Two parallel water pipes join the body of a pool cleaner to its head. Design the pipe; both are the same.

From the mouth of the body's socket, the head's socket mouth is 376 mm away on the same axis. Both sockets are ASA, 20 mm deep, 32.6 mm at the mouth and 32.1 mm at the floor. The joints are permanent and watertight.

Up to 100 L/min flows through either pipe, with sand and with leaves that have passed a 24 mm opening. The flow is stopped dead several times a second, which puts up to 1 bar across the wall. The cleaner is hauled out by its head with 60 N; assume one pipe takes it all. Expect chlorine and full sun. We need 100,000 a year, and cost matters more here than looks.

Nothing in the job calls for a shaped part, and cost leads, so I saw extruded PVC pipe to length and need no mould. PVC stands chlorine and bonds to ASA with solvent cement.

The outside is 32 mm, which leaves 0.1 mm at the socket's floor and 0.6 mm at its mouth, on diameter, for cement. Length is 376 + 2 × 20 = 416 mm, so each end fills its socket.

With a 2 mm wall the bore is 28 mm. Whatever passed the 24 mm opening passes here too, and 100 L/min runs at 2.7 m/s, fast enough to carry sand.

The loads are small. One bar gives 0.1 × 14 / 2 = 0.7 MPa round the wall. The whole 60 N on 188 mm² of section gives 0.3 MPa.

The model, in CadQuery:

```python
"""Drive tube. Plain 32 mm pipe, cemented into a socket at each end.

z = 0 is the pipe's end on the floor of the body's socket, 20 mm inside its mouth; z runs toward the head.
BODY_MOUTH and HEAD_MOUTH count along the pipe from a point inside the body, and serve only to give the length.
"""

import cadquery as cq

TUBE_D = 32
TUBE_WALL = 2
BODY_MOUTH, HEAD_MOUTH, SOCKET_DEPTH = 150, 526, 20
TUBE_START = BODY_MOUTH - SOCKET_DEPTH
TUBE_LENGTH = HEAD_MOUTH + SOCKET_DEPTH - TUBE_START

result = (
    cq.Workplane("XY")
    .circle(TUBE_D / 2)
    .circle(TUBE_D / 2 - TUBE_WALL)
    .extrude(TUBE_LENGTH)
)
```
